Camera gimbals of different makes are bolted under the nose of a drone, on a flat face that hangs from two rails. 1,000 a year.
- Datum: the middle of the face. Four hangers stand on it, centred 46 mm fore and aft and 35 mm to each side. Each has a base 6 mm long and 19.5 mm wide, with two M2.5 threads 13 mm apart, across the drone.
- The rails' undersides are 6 mm above the face.
- Gimbal bases have four M2.5 screws on a square of 20 to 50 mm, and some have other patterns.
- The gimbal weighs up to 1 kg. In a hard landing that acts as about eight times as much.
- It hangs at the nose, so its own weight counts. Rain and dust.

The hangers set the outline: they span 98 mm along and 89.5 mm across, so the plate is 100 x 92 mm. It is routed from 1.5 mm phenolic laminate, light and proof against rain, with eight 2.7 mm holes for the hangers' screws.

For the gimbals I use slots that point away from the middle, 3 mm wide. The diagonal ones take M2.5 screws on any square from about 14 to 75 mm, so 20 to 50 mm is well inside. Others at 22.5° steps serve odd patterns.

The slots weaken it most across the middle, where 31 mm of the width is left. With the smallest base, 1 kg gives 4.9 N x 36 mm = 177 N mm and 177 / 11.6 = 15 MPa. Eight times that is about 120 MPa, close to what the laminate bears, so the hard landing must be tested. A wider base eases it.

The model, in FreeCAD:

```python
"""Gimbal plate. Its underside lies at z = 0; the face that the hangers stand on, the brief's datum, is at z = 1.5."""

import FreeCAD as App
import Part
from FreeCAD import Vector

M2, M25, M3 = 2, 2.5, 3
CLEAR = {M2: 2.2, M25: 2.7, M3: 3.2}
SLOT_W = 3
RAIL_Y = 35
HANGER_SCREWS = 13
GIMBAL = (100, 92)
GIMBAL_T = 1.5
GIMBAL_HANGER_X = 46
GIMBAL_CORNER = 3
GIMBAL_RAYS = {0: (8.5, 45), 22.5: (17, 48.5), 45: (8.5, 55), 67.5: (17, 42), 90: (8.5, 39)}  # angle: from, to
SIDES = (-1, 1)


def grid(long, wide):
    return [(a * long / 2, b * wide / 2) for a in SIDES for b in SIDES]


def slot(start, end, wide):
    """A round-ended slot, from tip to tip."""
    r = wide / 2
    a, b = start + r, end - r
    outline = Part.Wire([
        Part.LineSegment(Vector(a, -r, 0), Vector(b, -r, 0)).toShape(),
        Part.Arc(Vector(b, -r, 0), Vector(end, 0, 0), Vector(b, r, 0)).toShape(),
        Part.LineSegment(Vector(b, r, 0), Vector(a, r, 0)).toShape(),
        Part.Arc(Vector(a, r, 0), Vector(start, 0, 0), Vector(a, -r, 0)).toShape(),
    ])
    return Part.Face(outline).extrude(Vector(0, 0, GIMBAL_T))


def ray(angle, start, end, wide):
    """A slot that points away from the origin."""
    return slot(start, end, wide).rotated(Vector(0, 0, 0), Vector(0, 0, 1), angle)


part = Part.makeBox(*GIMBAL, GIMBAL_T, Vector(-GIMBAL[0] / 2, -GIMBAL[1] / 2, 0))
part = part.makeFillet(GIMBAL_CORNER, [e for e in part.Edges if e.BoundBox.ZLength > GIMBAL_T / 2])

cuts = []
for angle, (start, end) in GIMBAL_RAYS.items():
    for turned in {angle, 180 - angle, 180 + angle, (360 - angle) % 360}:
        cuts.append(ray(turned, start, end, SLOT_W))
for x, y in grid(2 * GIMBAL_HANGER_X, 2 * RAIL_Y):
    for side in SIDES:
        cuts.append(Part.makeCylinder(CLEAR[M25] / 2, GIMBAL_T, Vector(x, y + side * HANGER_SCREWS / 2, 0)))

result = part.cut(cuts)
Part.show(result)
```
